- What it does: keeps a ball bearing in the rear face of a robot's forearm tube. That bearing locates three nested drive shafts lengthwise.
- Bearing: 50 × 80 × 16, its outer ring flush with the tube's face. The inner edge of that ring is at about 70 mm.
- Tube face: flat aluminium out to 224 mm, six M5 threads, 12 mm deep, on a 96 mm circle.
- A gear hub 59 mm across turns inside, and the gear's teeth turn 10 mm behind the tube's face.
- Lengthwise force: up to about 1.5 kN either way, from shaft weight and friction in sliding joints.
- Grease-filled gear room.
- One in each of 1,000 robots a year.

Ten millimetres between tube and gear decide the thickness. An M5 cap head takes 5 of them. A 3 mm plate leaves 2 mm of air to the teeth.

The ring's bore is 73 mm. It overlaps the bearing's outer ring by 3.5 mm all round, stays off the cage, and clears the turning hub by 7 mm. The outside is 112 mm, which leaves 5.25 mm of metal beyond the 5.5 mm screw holes. Six screws share 1.5 kN, so each carries 250 N, and the bearing's rim lies only 8 mm inside the screw circle.

A flat ring with round holes is a laser job in S355 sheet, with no machining after it. Blackening is enough in grease. A circlip in the bore would need a groove behind the flush bearing, so the bearing would have to sit deeper.

CAD program (CadQuery, mm):

```python
"""Bearing retainer."""

import cadquery as cq

CLEARANCE = {3: 3.4, 4: 4.5, 5: 5.5, 6: 6.6, 8: 9, 10: 11, 12: 13.5, 16: 17.5, 20: 24}

RETAINER = (73, 112, 3)
RETAINER_SCREWS = (96, 6)

bore, outside, wide = RETAINER
circle, count = RETAINER_SCREWS

retainer = (
    cq.Workplane("XY")
    .circle(outside / 2)
    .circle(bore / 2)
    .extrude(wide)
    .faces(">Z")
    .workplane(origin=(0, 0, wide))
    # evenly spaced, half a step off the x axis
    .polarArray(circle / 2, 180 / count, 360, count)
    .hole(CLEARANCE[5])
)

result = retainer
```
